- Job: the seat on top of a robot's welded stand, to which the robot's cast foot is bolted and pinned.
- Below: a square steel column, 290 mm outside with a 6 mm wall, centred on the robot's main axis. The plate is welded to it.
- Above: a foot 290 mm square with four 18 mm holes on a 240 mm square. M16 x 40 screws come from above and clamp 21 mm of foot and washer.
- Location: two 10 mm pins, 133 mm to either side of the axis. One is round. The other is a diamond pin with a collar 11 mm across and 1 mm thick, which must not hold the foot off.
- Load: 2.1 kN m of tilting at peak, reversing, plus about 6 kN m of twist in a crash.
- Dry shop floor with coolant mist.
- 300 a year.

The plate has to stay flat and carry accurate holes after being welded, so I make it thick and drill it last. It is S235, laser cut, 300 mm square. That leaves a 5 mm ledge all round the column for the fillet weld.

The robot turns, so it also tilts toward a corner, and there one screw pulls alone across the 0.34 m diagonal. That puts about 2,100 / 0.34 = 6.2 kN on it, which is little for an M16. The thickness follows from the thread: at 20 mm, tapped through, the 40 mm screw engages 19 mm and doesn't stick out below.

The M16 threads and both pin holes are made after welding, because the heat would shift them. The pin holes are reamed 0.02 mm under 10 for a press fit. They run right through and clear the column's inner wall by 1 mm. The diamond pin's hole has a counterbore, 11.5 mm across and 1.2 deep, so its collar lies below the face. The corners have a 20 mm radius.

CAD program (build123d, mm):

```python
"""Top plate."""

import math
from typing import NamedTuple
from build123d import *

PITCH = {2: 0.4, 3: 0.5, 4: 0.7, 5: 0.8, 6: 1, 8: 1.25, 10: 1.5, 12: 1.75, 14: 1, 16: 2, 20: 1.5, 25: 1.5, 32: 1.5}  # 14 and 20 to 32: the fine threads of fittings
TAP_DRILL = {3: 2.5, 4: 3.3, 5: 4.2, 6: 5, 8: 6.8, 10: 8.5, 12: 10.2, 14: 13, 16: 14, 20: 18.5, 25: 23.5}
CLEARANCE = {3: 3.4, 4: 4.5, 5: 5.5, 6: 6.6, 8: 9, 10: 11, 12: 13.5, 16: 18}
COUNTERBORE = {3: 6, 4: 8, 5: 10, 6: 11, 8: 15, 10: 18}
WASHER = {4: (4.3, 9, 0.8), 5: (5.3, 10, 1), 6: (6.4, 12, 1.6), 10: (10.5, 20, 2), 12: (13, 24, 2.5), 16: (17, 30, 3)}  # ISO 7089
POINT, JIG_POINT = 140, 118  # drills' point angle, on the mill and in a jig
LEAD_IN = 0.5  # chamfer at every seat and spigot
STOCK = 3  # machining stock on castings
DRAFT = 1.2  # walls lean this much from the parting
PRESS = 0.02  # seats of dowels and bearing rings are this much under size
DIAMOND_SEAT = (1.5, 1.2)
WAYS = {"+X": (1, 0, 0), "-X": (-1, 0, 0), "+Y": (0, 1, 0), "-Y": (0, -1, 0), "+Z": (0, 0, 1), "-Z": (0, 0, -1)}


def facing(out, level, u=0, v=0):
    """A place on the face at that level, with z along out. u and v are the two other axes, in the order x, y, z."""
    origin = {"X": (level, u, v), "Y": (u, level, v), "Z": (u, v, level)}[out[1]]
    return Location(Plane(origin, (0, 1, 0) if out[1] == "X" else (1, 0, 0), WAYS[out]))


def on(out, level, places):
    return [facing(out, level, *place) for place in places]


def corners(du, dv, centre=(0, 0)):
    return [(centre[0] + a * du / 2, centre[1] + b * dv / 2) for a, b in ((1, 1), (-1, 1), (-1, -1), (1, -1))]


def slope(length, angle=DRAFT):
    return length * math.tan(math.radians(angle))


class Holes(NamedTuple):
    """Like holes. seats: their mouths. core: depth of the drilled hole under a blind thread or a reamed length. sunk: a counterbore (d, depth)."""

    seats: list
    kind: str
    d: float
    depth: float
    core: float = 0
    sunk: tuple = ()
    point: float = POINT

    @property
    def drill(self):
        return TAP_DRILL[self.d] if self.kind == "tap" else round(self.d - 0.2, 1) if self.kind == "ream" else self.d

    def profile(self):
        r, core = self.d / 2, self.drill / 2
        mouth = [(self.sunk[0] / 2, 0), (self.sunk[0] / 2, -self.sunk[1]), (r, -self.sunk[1])] if self.sunk else [(r, 0)]
        foot = [(core, -self.depth), (core, -self.core), (0, -self.core - slope(core, 90 - self.point / 2))] if self.core else [(0, -self.depth)]
        return list(dict.fromkeys([(0, 0), *mouth, (r, -self.depth), *foot]))


def tapped(seats, m, depth, blind=True):
    return Holes(seats, "tap", m, depth, depth + 2 * PITCH[m] if blind else 0)


class Bolts(NamedTuple):
    """A set of screws. seats: under the heads. grip: from there to the tapped piece. through: that piece's thickness, if it is tapped through."""

    seats: list
    m: int
    length: float
    grip: float
    sunk: float = 0
    through: float = 0
    head: str = "ISO4762"

    def within(self, place):
        return self._replace(seats=[place.inverse() * seat for seat in self.seats])

    def lowered(self, by):
        return [seat * Pos(0, 0, -by) for seat in self.seats]

    @property
    def clearance(self):
        return Holes(self.lowered(-self.sunk), "drill", CLEARANCE[self.m], self.sunk + self.grip, sunk=(COUNTERBORE[self.m], self.sunk) if self.sunk else ())

    @property
    def thread(self):
        depth = self.through or math.ceil(self.length - self.grip + 1.5 * PITCH[self.m])
        return tapped(self.lowered(self.grip), self.m, depth, not self.through)

    @property
    def places(self):
        return [(seat.position.X, seat.position.Y) for seat in self.seats]


TOP_W, TOP_T = 300, 20
FOOT_PLATE = 20
FOOT_CORNER = 25
FOOT_SEAT = FOOT_PLATE - 2
FOOT_BOLTS = Bolts(on("+Z", FOOT_SEAT + WASHER[16][2], corners(240, 240)), 16, 40, FOOT_SEAT + WASHER[16][2], through=TOP_T)
FOOT_DOWEL, FOOT_DOWELS = 10, [(0, 133), (0, -133)]


def turned(profile):
    """The solid that a profile of (r, z) sweeps about z."""
    return Solid.revolve(Face(Wire.make_polygon([(r, 0, z) for r, z in profile])), 360, Axis.Z)


def half_section(profile, *fillets):
    """A profile of (r, z) as a sketch to revolve about z; fillets: (index of the corner, radius)."""
    with BuildSketch(Plane.XZ) as sketch:
        Polygon(*profile, align=None)
        for index, radius in fillets:
            fillet(sketch.vertices().sort_by_distance(profile[index])[0], radius)
    return sketch.sketch


def core(bore, count):
    """The core for the first steps of a bore, with round edges and draft on its print."""
    steps = bore.cored(count)
    profile = [(0, steps[0][1]), (steps[0][0] / 2 - slope(steps[0][1], 2), steps[0][1]), (steps[0][0] / 2, STOCK)]
    for (d, _, end), (next_d, _, _) in zip(steps, [*steps[1:], (0, 0, 0)]):
        profile += [(d / 2, end), (next_d / 2, end)]
    with BuildPart() as part:
        revolve(half_section(profile, *[(k, STOCK) for k in range(3, len(profile), 2)]), Axis.Z)
    return bore.at * part.solid()


def cut(*features):
    """Takes holes, bores and grooves out of the piece that is being built."""
    tools = [place * tool for feature in features for tool in [turned(feature.profile())] for place in getattr(feature, "seats", None) or [feature.at]]
    add(tools, mode=Mode.SUBTRACT)


def mouth(d, z, way, size=LEAD_IN):
    """The two points (r, z) of a lead-in at the end z of a bore that lies toward way."""
    return [(d / 2 + size, z), (d / 2, z + way * size)]


TOP_PLATE_HOLES = [tapped(on("+Z", TOP_T, FOOT_BOLTS.places), 16, TOP_T, False), Holes(on("+Z", TOP_T, FOOT_DOWELS), "ream", FOOT_DOWEL - PRESS, TOP_T),
                   Holes(on("+Z", TOP_T, FOOT_DOWELS[1:]), "drill", FOOT_DOWEL + DIAMOND_SEAT[0], DIAMOND_SEAT[1], DIAMOND_SEAT[1], point=JIG_POINT)]

with BuildPart() as plate:
    with BuildSketch():
        RectangleRounded(TOP_W, TOP_W, FOOT_CORNER - 5)
    extrude(amount=TOP_T)
    cut(*TOP_PLATE_HOLES)

result = plate.part
```
